Please design the soft finger of a gripper: one air-tight piece that curls inward under pressure and spreads under vacuum. Supply is −50 to 100 kPa, 120 at most. Work is food jars, 2 mm a side larger than the vented fingers. At mid-length the finger must press 2.2 N at 100 kPa and never over 5 N.

Origin: middle of the housing's lower inner edge, x outward, z up. The root enters from x = 0 into a metal room: inner wall x = 2.8, back wall x = 19, floor z = 2, width 19.2 mm narrowing 2° a side. Ledges 1.1 mm wide at z = 7.2 on both sides and the inner wall can carry it. Floor and side ledges have these heights at x = 0 and rise 2° outward. A rigid spigot fills the mouth from z = 10 to 4.5, standing 2 mm inside the walls; the joint must seal there without glue. The exit through the floor ends at x = 14.3. Inward of x = 0 a bracket's leg reaches down to z = −0.5; the finger must pass under it.

The vented gripping face passes x = 1.1 at z = −22; reach no lower than z = −50. We make 3,000 a year.

Food contact and repeated bending point to silicone, here a high-tear grade of 60 Shore A. It is pressed round a core in a mould, blown off with air and post-cured.

To curl, one side must grow and the other must not. The gripping side is a 5 mm pad with grooves across it. Behind it stand three hollow lobes with 1.5 mm walls, 10.3 mm apart, which swell and push each other away. The passage that joins them is 12.4 mm wide, narrower than the lobes, so ribs at least 2.2 mm thick keep the back from ballooning. Blowing off stretches these ribs by about 85 %, hence the high-tear grade. The estimated force is 3.3 N at 100 kPa and 4 N at most, still to be tested.

The face leans 5.5° outward, so the tips stand wider than the roots.

At the root, a 1.8 mm collar carries a 0.7 mm bead inside. In the 2 mm gap they are squeezed by 20 %, and that is the seal. A rim on the ledges holds the collar against the air's thrust.

The model, in FreeCAD:

```python
"""Finger, about the brief's origin.

Pad and bellows are drawn upright, u outward from the gripping face and v up along it, then leaned and moved by LEAN.
The closing piece is the room's inner wall; the root support is the part with the spigot.
"""

import math
import FreeCAD as App
import Part
from FreeCAD import Vector

INNER_DRAFT = 2
ROOM_L = 19
ROOM_W = 19.2
ROOM_FLOOR = 2
ROOM_TOP = 19.9
ROOM_R = 1.6
ROOM_END_R = 0.8
LEDGE = 1.1  # carries the finger's rim, in both side walls and in the closing piece
LEDGE_Z = 7.2
RIM_ROOM_TOP = 13
LEAD_IN = 0.3
CLOSING_SCREW_Y = 7.1
CLOSING_SCREW_Z = 17
CORNER_BOSS_R = 2.4
CLOSING_T = 2.8
FINGER_L = 44
FINGER_W = 18.3
FINGER_LEAN = 5.5
FACE_X = -1
PAD_T = 5
PAD_TOP = -1
PAD_TOP_R = 1
TIP_W = 13.3
TIP_TAPER_L = 8.5
TIP_BLEND = 4
RUBBER_R = 0.5
GROOVES = 5
GROOVE_FIRST = -9.5
GROOVE_PITCH = 5.1
GROOVE_L = 11.4
GROOVE_W = 2.2
GROOVE_DEPTH = 1.2
ARROW_TOP = -35
ARROW_H = 4.8
LOBES = 3
LOBE_FIRST = -8
LOBE_PITCH = 10.3
LOBE_U = 23.6
LOBE_TIP_T = 5.6
LOBE_ROOT_T = 6.9
LAST_LOBE_EXTRA = 1.5
LOBE_R = 2
SPINE_U = 14
NOTCH_R = 0.9
BELLOWS_W = 18
BELLOWS_TAPER = 4
BELLOWS_EDGE_R = 1.8
NOSE_U = 11
NOSE_V = -42.5
NOSE_R = 5
NOSE_BLEND = 2.5
NOSE_W = 8
NOSE_FROM = -33.5
NOSE_SIDE_R = 10
WALL = 1.5  # of the three lobes only, which must swell
CHAMBER_U = 5.6
CHAMBER_R = 1.2  # along the flanks
CHAMBER_CORNER_R = 1.4  # across the finger
PASSAGE_U = 6.4  # the passage is narrower than the lobes: it leaves a hoop rib at each notch and a thick neck
PASSAGE_W = 12.4
PASSAGE_R = 2.2
RIB_WALL = 2.2  # behind the passage; beside it the ribs are 2.3 to 2.7 thick
RIB_EDGE_R = 0.6
NOSE_ROOM = (3, 8)  # depth and width of the hollow that keeps the nose's walls even
CHAMBER_END = -37.5
ROOT_BLEND = 1  # between neck and collar, and between neck and pad
COLLAR_GAP = 2  # between the housing and the root support's spigot
COLLAR_PLAY = 0.2  # each side, in the housing; the squeezed bead swells into it
ROOT_TOP = 10
ROOT_R = 1.2
MOUTH_FLOOR = 4.2
BEAD = 0.7  # drawn free; root support and housing squeeze collar and bead by 20 %
BEAD_Z = 7.2  # level with the ledges, so it stays on the spigot when air and work draw the collar down
BEAD_W = 2.4
BOSS_Y, BOSS_Z = CLOSING_SCREW_Y - CORNER_BOSS_R, CLOSING_SCREW_Z - CORNER_BOSS_R
RIM_X = CLOSING_T - LEDGE
LEAN = App.Placement(Vector(FACE_X, 0, 0), App.Rotation(Vector(0, 1, 0), -FINGER_LEAN))
TIP_V = -FINGER_L / math.cos(math.radians(FINGER_LEAN))
LOBE_V = [LOBE_FIRST - k * LOBE_PITCH for k in range(LOBES)]


def slope(degrees):
    return math.tan(math.radians(degrees))


def on_xy(z=0):
    return App.Placement(Vector(0, 0, z), App.Rotation())


def on_yz(x=0):
    return App.Placement(Vector(x, 0, 0), App.Rotation(Vector(1, 1, 1), 120))


def on_xz(y=0):
    return App.Placement(Vector(0, y, 0), App.Rotation(Vector(1, 0, 0), 90))


def rounded_outline(corners, place):
    """A closed wire from corners (x, y, radius), on the plane given by place."""
    points = [Vector(x, y, 0) for x, y, r in corners]
    spans = []
    for i, (x, y, r) in enumerate(corners):
        corner = points[i]
        if not r:
            spans.append([place.multVec(corner)])
            continue
        before = (points[i - 1] - corner).normalize()
        after = (points[(i + 1) % len(points)] - corner).normalize()
        half = before.getAngle(after) / 2
        reach = r / math.tan(half)
        middle = corner + (before + after).normalize() * (r / math.sin(half) - r)
        spans.append([place.multVec(p) for p in (corner + before * reach, middle, corner + after * reach)])
    edges = []
    for i, span in enumerate(spans):
        if len(span) == 3:
            edges.append(Part.Arc(*span).toShape())
        edges.append(Part.LineSegment(span[-1], spans[(i + 1) % len(spans)][0]).toShape())
    return Part.Wire(edges)


def mirrored(half):
    """Corners of an outline that is symmetric about x = 0, from those of its right half."""
    return half + [(-x, y, r) for x, y, r in reversed(half) if x]


def mirrored_across(half):
    """Corners of an outline that is symmetric about y = 0, from those of its upper half."""
    return [(x, -y, r) for x, y, r in half] + half[::-1]


def narrowed(corners, inset):
    """Corners of a counterclockwise outline, moved inward with their sides."""
    points = [Vector(x, y, 0) for x, y, r in corners]
    result = []
    for i, (x, y, r) in enumerate(corners):
        a = (points[i] - points[i - 1]).normalize()
        b = (points[(i + 1) % len(points)] - points[i]).normalize()
        scale = inset / (1 + a.dot(b))
        convex = a.x * b.y - a.y * b.x > 0
        radius = (r - inset if convex else r + inset) if r else 0
        result.append((x - (a.y + b.y) * scale, y + (a.x + b.x) * scale, radius))
    return result


def tapered(corners, length, taper):
    """A solid from an outline across the X axis, narrowing along it."""
    end = narrowed(corners, length * slope(taper))
    return Part.makeLoft([rounded_outline(corners, on_yz()), rounded_outline(end, on_yz(length))], True, True)


def prism(corners, place, direction):
    return Part.Face(rounded_outline(corners, place)).extrude(direction)


def meeting_edges(shape, a, b):
    """The edges of a fused shape along which its parts a and b meet."""
    found = []
    for e in shape.Edges:
        middle = Part.Vertex(e.valueAt((e.FirstParameter + e.LastParameter) / 2))
        if a.distToShape(middle)[0] < 1e-3 and b.distToShape(middle)[0] < 1e-3:
            found.append(e)
    return found


def room_half_width(x):
    return ROOM_W / 2 - x * slope(INNER_DRAFT)


def room_core(play=0):
    """The housing's room, between the bosses of the closing screws; with play, what fits into it."""
    side = ROOM_W / 2 - play
    section = mirrored([(side, ROOM_FLOOR, ROOM_R), (side, BOSS_Z, ROOM_R), (BOSS_Y, BOSS_Z, CORNER_BOSS_R), (BOSS_Y, ROOM_TOP, ROOM_R)])
    core = tapered(section, ROOM_L - play, INNER_DRAFT)
    return core.makeFillet(ROOM_END_R, [e for e in core.Edges if e.CenterOfMass.x > ROOM_L - play - 0.01])


def rim_core(play=0):
    """The wider part of the room, above the ledges."""
    side = ROOM_W / 2 + LEDGE - play
    core = tapered(mirrored([(side, LEDGE_Z, 0), (side, RIM_ROOM_TOP, 0)]), ROOM_L - play, INNER_DRAFT)
    return core.makeFillet(ROOM_END_R, [e for e in core.Edges if e.CenterOfMass.x > 1])


def root_outline(inset, z):
    """A plan at height z that lies inset within the finger's collar."""
    corners = [(x, room_half_width(x) - inset, ROOT_R) for x in (CLOSING_T + inset, ROOM_L - inset)]
    return rounded_outline(mirrored_across(corners), on_xy(z))


def lobe_corners(v, inset, root_u, tip_r, root_r):
    """Corners (u, v, radius) of the lobe at v, from its root above to its root below; inset gives the chamber within."""
    taper = (LOBE_ROOT_T - LOBE_TIP_T) / 2 / (LOBE_U - SPINE_U)
    root, tip = (LOBE_TIP_T / 2 - inset + (LOBE_U - u) * taper for u in (root_u, LOBE_U - inset))
    low = v - (LAST_LOBE_EXTRA if v == LOBE_V[-1] else 0)
    return [(root_u, v + root, root_r), (LOBE_U - inset, v + tip, tip_r), (LOBE_U - inset, low - tip, tip_r), (root_u, low - root, root_r)]


def bellows(corners, inset, edge_r, back):
    """A solid from its side outline, inset within the flanks. It narrows away from the pad, and the outside toward the nose too; its edges beyond u = back are rounded."""
    flare = PAD_T * slope(BELLOWS_TAPER) - inset
    nose = [(BELLOWS_W / 2 + flare, TIP_V, 0)] if inset else [(NOSE_W / 2 + flare, TIP_V, 0), (BELLOWS_W / 2 + flare, NOSE_FROM, NOSE_SIDE_R)]
    front = mirrored([*nose, (BELLOWS_W / 2 + flare, ROOT_TOP, 0)])
    side = prism(corners, on_xz(BELLOWS_W), Vector(0, -2 * BELLOWS_W, 0))
    solid = tapered(front, LOBE_U + 1, BELLOWS_TAPER).common(side)
    flanks = []
    for f in solid.Faces:
        u0, u1, v0, v1 = f.ParameterRange
        if abs(f.normalAt((u0 + u1) / 2, (v0 + v1) / 2).y) > 0.5:
            flanks += f.Edges
    rim = [e for e in flanks if sum(1 for other in flanks if e.isSame(other)) == 1]
    return solid.makeFillet(edge_r, [e for e in rim if e.CenterOfMass.x > back and e.CenterOfMass.z < MOUTH_FLOOR - 0.01])


def finger_skin():
    """The finger's outside, solid."""
    front = CLOSING_T + COLLAR_PLAY
    lean = math.radians(FINGER_LEAN)
    low_u, high_u = ((front - FACE_X + v * math.sin(lean)) / math.cos(lean) for v in (PAD_TOP, MOUTH_FLOOR))  # the neck is flush with the collar
    lobes = [corner for v in LOBE_V for corner in lobe_corners(v, 0, SPINE_U, LOBE_R, NOTCH_R)]
    nose = [(NOSE_U + 1, lobes[-1][1], NOSE_BLEND), (NOSE_U - 1, NOSE_V, NOSE_R), (PAD_T - 1, NOSE_V, 0)]
    neck = [(low_u, PAD_TOP, 0), (high_u, MOUTH_FLOOR, 0), (SPINE_U, MOUTH_FLOOR, 0)]
    body = bellows([*neck, *lobes[:-1], *nose], 0, BELLOWS_EDGE_R, PAD_T).transformed(LEAN.toMatrix())

    face = mirrored([(TIP_W / 2, TIP_V, RUBBER_R), (FINGER_W / 2, TIP_V + TIP_TAPER_L, TIP_BLEND), (FINGER_W / 2, PAD_TOP, 0)])
    arrow = mirrored([(0, ARROW_TOP - ARROW_H, RUBBER_R), (GROOVE_L / 2 + RUBBER_R, ARROW_TOP, RUBBER_R)])
    pad = prism(face, on_yz(), Vector(PAD_T, 0, 0))
    pad = pad.makeFillet(PAD_TOP_R, [e for e in pad.Edges if e.CenterOfMass.x < 0.01 and e.CenterOfMass.z > PAD_TOP - 0.01])
    grooves = []
    for k in range(GROOVES):
        v = GROOVE_FIRST - k * GROOVE_PITCH
        grooves.append(mirrored([(GROOVE_L / 2, v - GROOVE_W / 2, RUBBER_R), (GROOVE_L / 2, v + GROOVE_W / 2, RUBBER_R)]))
    pad = pad.cut([prism(c, on_yz(), Vector(GROOVE_DEPTH, 0, 0)) for c in [*grooves, arrow]])

    # metal backs the collar and its sealing bead all round
    collar = room_core(COLLAR_PLAY).common(Part.makeBox(50, 50, 80, Vector(front, -25, -50)))
    skin = collar.fuse(body).removeSplitter()
    skin = skin.makeFillet(ROOT_BLEND, [e for e in meeting_edges(skin, collar, body) if e.CenterOfMass.x > front + 0.01])
    skin = skin.fuse(rim_core(COLLAR_PLAY))
    skin = skin.common(Part.makeBox(50, 50, 50 + ROOT_TOP, Vector(RIM_X + COLLAR_PLAY, -25, -50))).removeSplitter()
    skin = skin.fuse(pad.transformed(LEAN.toMatrix()))
    corner = min(skin.Edges, key=lambda e: e.CenterOfMass.distanceToPoint(Vector(front, 0, PAD_TOP)))
    return skin.makeFillet(ROOT_BLEND, [corner])


def finger_chamber():
    """The air space: the mouth with its lead-in and sealing bead, the passage, and the hollow lobes with a rib between each two."""
    lobes = [bellows(lobe_corners(v, WALL, CHAMBER_U, CHAMBER_CORNER_R, CHAMBER_CORNER_R), WALL, CHAMBER_R, 0) for v in LOBE_V]
    depth, width = NOSE_ROOM
    nose_room = prism(
        mirrored_across([(u, width / 2, CHAMBER_R) for u in (PASSAGE_U, PASSAGE_U + depth)]),
        on_xy(LOBE_V[-1]),
        Vector(0, 0, CHAMBER_END - LOBE_V[-1]),
    )
    nose_room = nose_room.makeFillet(CHAMBER_R - 0.1, [e for e in nose_room.Edges if e.CenterOfMass.z < CHAMBER_END + 0.01])
    shaft = prism(
        mirrored_across([(u, PASSAGE_W / 2, PASSAGE_R) for u in (PASSAGE_U, SPINE_U - RIB_WALL)]),
        on_xy(LOBE_V[-1]),
        Vector(0, 0, MOUTH_FLOOR - LOBE_V[-1]),
    ).fuse(nose_room)
    passage = shaft.fuse(lobes)
    passage = passage.makeFillet(RIB_EDGE_R, meeting_edges(passage, shaft, Part.makeCompound(lobes)))

    bead = [(BEAD_Z - BEAD_W / 2, 0), (BEAD_Z - BEAD_W / 4, BEAD), (BEAD_Z + BEAD_W / 4, BEAD), (BEAD_Z + BEAD_W / 2, 0)]
    sections = [root_outline(COLLAR_GAP + proud, z) for z, proud in [(MOUTH_FLOOR, 0), *bead, (ROOT_TOP - LEAD_IN, 0), (ROOT_TOP, -LEAD_IN)]]
    mouth = Part.makeLoft(sections, True, True)
    return mouth.fuse(passage.transformed(LEAN.toMatrix()))


skin, chamber = finger_skin(), finger_chamber()
result = skin.cut(chamber)
Part.show(result)
```
